At the front of each track of a seabed crawler, one fixed axle carries three wheels and is moved along to tension the track. Positions are from the axle's middle.

- It passes through two rails, 25.4 mm wide and centred at ±72.7 mm, in slots 20 mm high.
- An M10 threaded rod runs along each rail's centreline and must be able to push and hold the axle.
- A sprocket turns between the rails. A wheel with a 50 mm long hub turns outside each rail. All bores are 20 mm.
- The outer wheels must stay on but turn freely.
- Worst load: 2 kN upward at each outer wheel, ±111 mm, with 2 kN rearward at the sprocket.
- Sea water and sand, no lubrication. Two a year.

This is a plain bar: 19.8 mm in diameter, which leaves 0.2 mm of play in the slots and wheel bores. I turn it from stainless 316 because it runs wet and ungreased.

At the middle, the outer wheels give 2,000 × 38.7 = 77 N m and the sprocket 2,000 × 145.4 / 4 = 73 N m, at right angles. Over 762 mm³ they combine to about 140 MPa, below 316's yield of roughly 205 MPa.

The length is 274.8 mm. Each end stands 2 mm beyond rail and hub together, so a washer bolted to it keeps the wheel on without pinching it. The ends are tapped M10, 22 mm deep.

Two M10 threads cross the axle at ±72.7 mm. The tension rods screw through them, so they can push the axle and also stop it turning. The 1 mm end chamfers help it through the bores.

CAD program (OpenSCAD, mm):

```openscad
// Front axle.

$fn = 96;
eps = 0.01;

SIDES = [-1, 1];

NARROW = 25.4;
WHEEL_HUB_L = 50;
TRUSS_GAP = 120;
TRUSS_OFF = (TRUSS_GAP + NARROW) / 2;  // a rail's middle from the axle's
AXLE_D = 19.8;
AXLE_EDGE = 1;
TAKE_UP_D = 10;
ROAD_AXLE_HALF = TRUSS_GAP / 2 + NARROW + WHEEL_HUB_L + 2;
AXLE_SCREW = 10;
AXLE_THREAD = 22;
AXLE_PITCH = 1.5;
AXLE_CORE = 8.5;

// A turned bar along z, with a chamfer on each end.
module turned(d, half, edge) {
    r = d / 2;
    rotate_extrude()
        polygon([
            [0, -half], [r - edge, -half], [r, -half + edge],
            [r, half - edge], [r - edge, half], [0, half]
        ]);
}

// Blind tapped hole, up from the origin: the thread, and the core drill three pitches deeper.
module blind(thread, core, pitch, depth) {
    translate([0, 0, -eps]) {
        cylinder(d = thread, h = depth + eps);
        cylinder(d = core, h = depth + 3 * pitch + eps);
    }
}

difference() {
    turned(AXLE_D, ROAD_AXLE_HALF, AXLE_EDGE);

    // cross holes in the middle of each rail
    for (s = SIDES)
        translate([0, 0, s * TRUSS_OFF])
            rotate([90, 0, 0])
                cylinder(d = TAKE_UP_D, h = AXLE_D + 2, center = true);

    // a screw in each end
    for (a = [0, 180])
        rotate([a, 0, 0])
            translate([0, 0, -ROAD_AXLE_HALF])
                blind(AXLE_SCREW, AXLE_CORE, AXLE_PITCH, AXLE_THREAD);
}
```
